- The sliding pin of a spring lock that sets the height of a thigh rest.
- Datum: the outer face of the fixed sleeve, on the pin's axis; "out" is away from it.
- Inward: the sleeve wall is 2.5 mm thick with a 10.5 mm hole. The post's face lies 5 mm in; its wall is 2.5 mm, with 10.5 mm holes.
- Outward: a barrel with a 14 mm bore. A screwed cap closes it from 35 to 65 mm out, with an 8.4 mm hole.
- Spring: 13 mm outside, 10.6 mm inside. It fills 30 mm when locked, ends against the cap and must not be pressed below 20 mm.
- Knob: has a blind M6 thread 16 mm deep and must stay tight. It goes on last.
- Load: 750 N across the pin where post and sleeve meet.
- Sweat, indoors; 2,000 a year.

Turned C45, zinc-plated, gives a hard-wearing pin in one piece.

The 10 mm tip is 12 mm long. Its full diameter reaches 3 mm past the post's wall, and the 1.5 mm chamfer finds the next hole. Drawn back 10 mm, it clears the post by 3 mm. Shear is only 750 / 78.5 = 10 MPa.

A 13.6 mm land, 5 mm long, guides the pin in the barrel, stops it against the sleeve and seats the spring. Behind it the pin stays 10 mm thick, to guide the spring, up to 25 mm out. There it steps down to 8 mm. This step meets the cap after 10 mm of travel, so the spring is never pressed further than allowed.

The shank ends in a shoulder at 67 mm, 2 mm outside the cap. The knob is tightened against it on a 12 mm long M6 end, of which 2 mm is thread relief. A 3 mm cross hole, which comes clear of the cap when the pin is pulled, takes a rod to hold against.

The part in CadQuery (millimetres):

```python
"""Plunger."""

import cadquery as cq

POP_STROKE = 10
BARREL_LENGTH = 55
NUT_SHANK = 20
TIP_D, TIP_LENGTH, LAND_D, LAND_LENGTH, SHANK_D, SHOULDER = 10, 12, 13.6, 5, 8, 67
KNOB_THREAD, THREAD_LENGTH, RELIEF_D, RELIEF_LENGTH = 6, 12, 4.6, 2  # the knob is screwed against the plunger's shoulder
TOMMY_D, TOMMY_AT = 3, 61  # with the pin drawn back, a rod in this hole holds it for tightening the knob
SHANK_END = SHOULDER + THREAD_LENGTH


def plunger_outline():
    tip, land, shank, thread, stop = TIP_D / 2, LAND_D / 2, SHANK_D / 2, KNOB_THREAD / 2, BARREL_LENGTH - NUT_SHANK - POP_STROKE
    relief, relief_end = RELIEF_D / 2, SHOULDER + RELIEF_LENGTH
    return [(tip - 1.5, -TIP_LENGTH), (tip, 1.5 - TIP_LENGTH), (tip, 0), (land, 0), (land, LAND_LENGTH), (tip, LAND_LENGTH),
            (tip, stop), (shank, stop), (shank, SHOULDER), (relief, SHOULDER), (relief, relief_end), (thread, relief_end),
            (thread, SHANK_END - 0.7), (thread - 0.7, SHANK_END)]


plunger = (
    cq.Workplane("XZ")
    .polyline([(0, -TIP_LENGTH), *plunger_outline(), (0, SHANK_END)])
    .close()
    .revolve(360, (0, 0), (0, 1))
)
tommy_hole = cq.Workplane("XZ").center(0, TOMMY_AT).circle(TOMMY_D / 2).extrude(SHANK_D, both=True)

result = plunger.cut(tommy_hole)
```
